A mower's electrical box has a folded lid that is open at both ends, and this piece closes one end and holds the lid down; 800 a year are needed. Coordinates are y rearward and z up from the box's underside.

The lid is folded from 2 mm DC01. Its outer profile is level at z 145 from y 285 to 368, then falls at 42 degrees to z 66.7 at y 455, with bends of 4 mm outer radius. Its rear lip goes down to z 42.7. The piece joins the lid's end and hangs 1 mm outside the box's end wall, whose edge lies 6 mm under the profile. That wall has two M6 threads, at y 300, z 130 and y 421, z 77. The screws must keep a foam gasket squeezed, and rain must not reach the wall's edge.

Rain has to be led past the edge of the wall, so the cheek is one unbroken lip from front to rear. It is flat 2 mm DC01, laser cut, the same sheet as the lid, so the two weld together easily and can be ground flush.

Its upper edge repeats the lid's profile, including the 4 mm radii. From there it is 24 mm deep, so it covers the top 18 mm of the end wall. At the rear the lower edge turns level at z 42.7 and meets the end of the lid's rear lip without a step.

Both screw holes are 6.6 mm. They lie 15 mm below the profile and 9 mm from the lower edge, which leaves over 5 mm of steel under each hole. The screws hold the lid against the gasket in shear, so none has to pierce the top.

The part in CadQuery (millimetres):

```python
"""Lid cheek. The lid's side lip, unbroken from front to rear; welded on and ground flush.
Drawn flat: x runs rearward and y up from the box's underside (the brief's y and z), and z is the thickness."""

from math import cos, radians, tan
import cadquery as cq

CLEAR = {3: 3.4, 4: 4.5, 6: 6.6, 8: 9, 10: 11}  # clearance holes, ISO 273 medium
THIN = 2
BOX_Y = (288, 452)
BOX_H = 145
BOX_RIDGE_Y = 368
BOX_SLOPE = 42
LID_LIP = 24
LID_PLAY = 1
LID_Y = (BOX_Y[0] - LID_PLAY, BOX_Y[1] + LID_PLAY)
LID_SCREWS = ((300, 130), (421, 77))  # through each cheek; they hold the lid down in shear, and are run in only until their heads touch


def under_lid(depth, front, rear):
    """The three corners (y, z) of a line that runs `depth` under the lid's top and sloping panel; z = 0 is the box's underside."""
    slope = radians(BOX_SLOPE)
    return [(front, BOX_H - depth), (BOX_RIDGE_Y - depth * tan(slope / 2), BOX_H - depth), (rear, BOX_H - (rear - BOX_RIDGE_Y) * tan(slope) - depth / cos(slope))]


LID_TOP = under_lid(0, LID_Y[0] - THIN, LID_Y[1] + THIN)

rear, low = LID_TOP[2][0], LID_TOP[2][1] - LID_LIP
front, ridge, _ = under_lid(LID_LIP, LID_TOP[0][0], rear)
foot = ridge[0] + (ridge[1] - low) / tan(radians(BOX_SLOPE))
cheek = (
    cq.Workplane("XY")
    .polyline([front, ridge, (foot, low), (rear, low), *LID_TOP[::-1]])
    .close()
    .pushPoints(LID_SCREWS)
    .circle(CLEAR[6] / 2)
    .extrude(THIN)
)
for corners, radius in (((front, ridge), THIN), (LID_TOP, 2 * THIN)):
    for x, y in corners:
        cheek = cheek.edges(cq.selectors.NearestToPointSelector((x, y, THIN / 2))).fillet(radius)

result = cheek
```
